Job: hold a fan rotor's shaft down in its transport cradle, one at each of two cradles, 80 a year.

Measured from the shaft's axis: the shaft is 232 mm in diameter. A rubber liner, 2 mm thick and 38 mm wide, covers its upper 140 degrees and should be lightly squeezed. On each side the cradle has a level lug, 40 mm wide, with its top 58 mm below the axis and its end 180 mm out. M16 bolts with 30 mm washers pass through the lugs 149 mm out.

Each bolt must pull with 4 kN, and that force has to reach the shaft even after the rubber has settled. The part must lift straight off once the bolts are out. It travels by road and may be stored outdoors.

This is a hoop with two ears, bent from 40 x 8 mm flat bar over a former and then drilled. The inside radius is 117.7 mm: the shaft's 116 plus the liner, less 0.3 mm of squeeze. Below the half circle the sides run straight down, so the strap lifts off freely.

The ears stop 5 mm above the lugs. If they touched, the bolts would clamp ear to lug and the shaft could work loose as the rubber settles.

That gap makes each ear a cantilever. The bolt stands 27 mm from the middle of the upright, so 4 kN gives 109 Nm on a modulus of 427 mm³, or 256 MPa. S235 would yield; S355 holds. It also means the bolts must not get full M16 torque, since the ears yield at about 5.5 kN.

The 17.5 mm holes lie 6 mm clear of the bends, and the washers sit on flat metal.

CAD program (CadQuery, mm):

```python
"""Strap."""

import cadquery as cq

BARREL_D = 232
SADDLE_T = 40
LUG_DROP = 58
LUG_SPAN = 360
STRAP_T, STRAP_BEND, STRAP_PITCH, STRAP_HOLE = 8, 8, 298, 17.5
TAKE_UP = 5  # gap under the ears, so that the bolts pull the strap onto the barrel, with 4 kN each
EAR_DROP = LUG_DROP - TAKE_UP
LINER_T = 2
SQUEEZE = 0.3
STRAP_R = BARREL_D / 2 + LINER_T - SQUEEZE

outer_r = STRAP_R + STRAP_T
ear_top = -EAR_DROP + STRAP_T
# centre of the bend between leg and ear
bend_x = outer_r + STRAP_BEND
bend_y = ear_top + STRAP_BEND

strap = (
    cq.Workplane("XY")
    # barrel side, from the right ear to the left
    .moveTo(LUG_SPAN / 2, -EAR_DROP)
    .lineTo(bend_x, -EAR_DROP)
    .tangentArcPoint((STRAP_R, bend_y), relative=False)
    .lineTo(STRAP_R, 0)
    .threePointArc((0, STRAP_R), (-STRAP_R, 0))
    .lineTo(-STRAP_R, bend_y)
    .tangentArcPoint((-bend_x, -EAR_DROP), relative=False)
    .lineTo(-LUG_SPAN / 2, -EAR_DROP)
    # outside, back to the right ear
    .lineTo(-LUG_SPAN / 2, ear_top)
    .lineTo(-bend_x, ear_top)
    .tangentArcPoint((-outer_r, bend_y), relative=False)
    .lineTo(-outer_r, 0)
    .threePointArc((0, outer_r), (outer_r, 0))
    .lineTo(outer_r, bend_y)
    .tangentArcPoint((bend_x, ear_top), relative=False)
    .lineTo(LUG_SPAN / 2, ear_top)
    .close()
    .extrude(SADDLE_T / 2, both=True)
)

# bolt holes, down through the ears
holes = (
    cq.Workplane("XZ")
    .rarray(STRAP_PITCH, 1, 2, 1)
    .circle(STRAP_HOLE / 2)
    .extrude(LUG_DROP)
)

result = strap.cut(holes)
```
